This shell joins the base cup of a twin-tube shock absorber to its top closure and holds reservoir oil at up to 3 bar around a 27 mm pressure tube. Measured up from the cup's underside, the cup's 37.4 mm bore ends at 43 mm, a spring seat with a 37.4 mm neck bore sits at 53.5 to 58.5 mm, and a guide rim 34.9 mm across and 7 mm high ends at 240.6 mm, with an O-ring of 2.5 mm cord on a 31 mm land and, on top, a closing cap 34.7 mm across and 2.5 mm thick whose upper edge is rounded to 1 mm. The cap must stay shut for life against 3 kN upward while leaving its middle 30 mm free, the seat brings 3 kN downward, a dust tube of 41.4 mm bore passes outside, and 30,000 are needed a year.

Pressure hardly matters here: 0.3 MPa x 34.6 / (2 x 1.2) is 4 MPa. I take welded S235 tube, 37 mm outside with a 1.2 mm wall, which slips into the cup and the seat with 0.2 mm a side for welding and clears the dust tube by 2.2 mm.

The mouth is bored to 35 mm over 11 mm. That takes in the cap and the guide's rim, 9.5 mm together, and gives the O-ring a true round face; a short taper leads back to the stock bore.

The 1 mm wall left there is rolled inward over the cap at assembly. The lip follows the cap's 1 mm edge radius and ends at a 30 mm bore. A thread would cut most of this wall away. With the 5 kN that clamps the cylinder and the 3 kN pull, the mouth sees up to 8,000 / (π x 36 x 1) = 71 MPa in plain tension, so bending of the lip is the weak point, to be proved by a pull test. The finished tube is 211 mm long and starts 10 mm inside the cup. It is painted after welding.

CAD program (CadQuery, mm):

```python
"""Outer tube, mouth up. Z = 0 is its lower end, 33 mm above the underside of the base cup."""

from math import sqrt
import cadquery as cq

LEAD_L = 0.7
TUBE_D = 37
TUBE_WALL, TUBE_LAP = 1.2, 10  # the welding jig sets how far the tube stands in the cup
MOUTH_D, MOUTH_H, LIP_BORE = 35, 11, 30  # bored for the guide, then rolled over the closing cap
LIP_R = 1  # inside the rolled lip, and on the coined edge of the closing cap that it bends round
CUP_T = 2
CUP_H = 43
CUP_FLAT_D = 20
CYLINDER_L = 210
GUIDE_H = 20
GUIDE_SPIGOT_H = 4
CAP_T = 2.5
BASE_D = 28.5
BASE_FLANGE_H = 3.5
FOOT_H = 5.5
FOOT_CHAMFER = 1.5
TUBE_BORE = TUBE_D - 2 * TUBE_WALL
LIP_T = (TUBE_D - MOUTH_D) / 2
TUBE_Z = CUP_H - TUBE_LAP
BASE_Z = (BASE_D - CUP_FLAT_D) / 2 - FOOT_CHAMFER + CUP_T * sqrt(2) + FOOT_H
CYLINDER_Z = BASE_Z + BASE_FLANGE_H
GUIDE_Z = CYLINDER_Z + CYLINDER_L - GUIDE_SPIGOT_H
CAP_Z = GUIDE_Z + GUIDE_H
TUBE_L = CAP_Z + CAP_T + LIP_T - TUBE_Z


outer, inner, mouth, under = TUBE_D / 2, TUBE_BORE / 2, MOUTH_D / 2, TUBE_L - LIP_T
tube = (
    cq.Workplane("XZ")
    .moveTo(inner, 0)
    .lineTo(outer, 0)
    .lineTo(outer, TUBE_L - LIP_R - LIP_T)
    .tangentArcPoint((outer - LIP_R - LIP_T, TUBE_L), relative=False)
    .lineTo(LIP_BORE / 2, TUBE_L)
    .lineTo(LIP_BORE / 2, under)
    .lineTo(mouth - LIP_R, under)
    .tangentArcPoint((mouth, under - LIP_R), relative=False)
    .lineTo(mouth, under - MOUTH_H)
    .lineTo(inner, under - MOUTH_H - LEAD_L)
    .close()
    .revolve(360, (0, 0, 0), (0, 1, 0))
)

result = tube
```
